Liquid has to rise from a small pump near a tank's floor to a tray straight above it, and the 80 g pump hangs from this same connection. Both ends are compression fittings for 8 mm pipe with 6 mm passages: from the floor of the pump's socket, which is 10 mm deep, it is 216 mm up to the stop inside the tray's fitting, which grips the last 20 mm. The pump delivers 2 litres a minute of dilute hydrogen peroxide or hypochlorous acid at 0.2 bar, the pipe stands in that liquid all its life, and 200 robots a year take one each.

A hose would let the pump swing, so this is a rigid, straight pipe. Stainless steel 316 keeps its shape under the fittings' clamping rings, where a thin plastic pipe would creep. Its life in hypochlorous acid is to be tested.

Standard tube of 8 mm with a 1 mm wall has the 6 mm bore of both fittings, so the only step in the flow is the 2 mm gap left below the upper stop, where the passage is 8 mm wide. At 2 l/min the liquid moves at 33.3 cm³/s / 0.283 cm² = 1.2 m/s, slow enough for so short a pipe.

It is sawn to 214 mm, with nothing else to machine. Seated on the pump's socket floor, it ends 2 mm below the upper stop. That takes up the scatter in length, while 10 mm stays gripped below and nearly 18 mm above.

CAD program (FreeCAD, mm):

```python
"""Feed pipe."""

import FreeCAD as App
import Part
from FreeCAD import Vector

PIPE_D = 8
PIPE_WALL = 1
PIPE_L = 214


def make_feed_pipe():
    pipe = Part.makeCylinder(PIPE_D / 2, PIPE_L)
    bore = Part.makeCylinder(PIPE_D / 2 - PIPE_WALL, PIPE_L)
    return pipe.cut(bore)


result = make_feed_pipe()
Part.show(result)
```
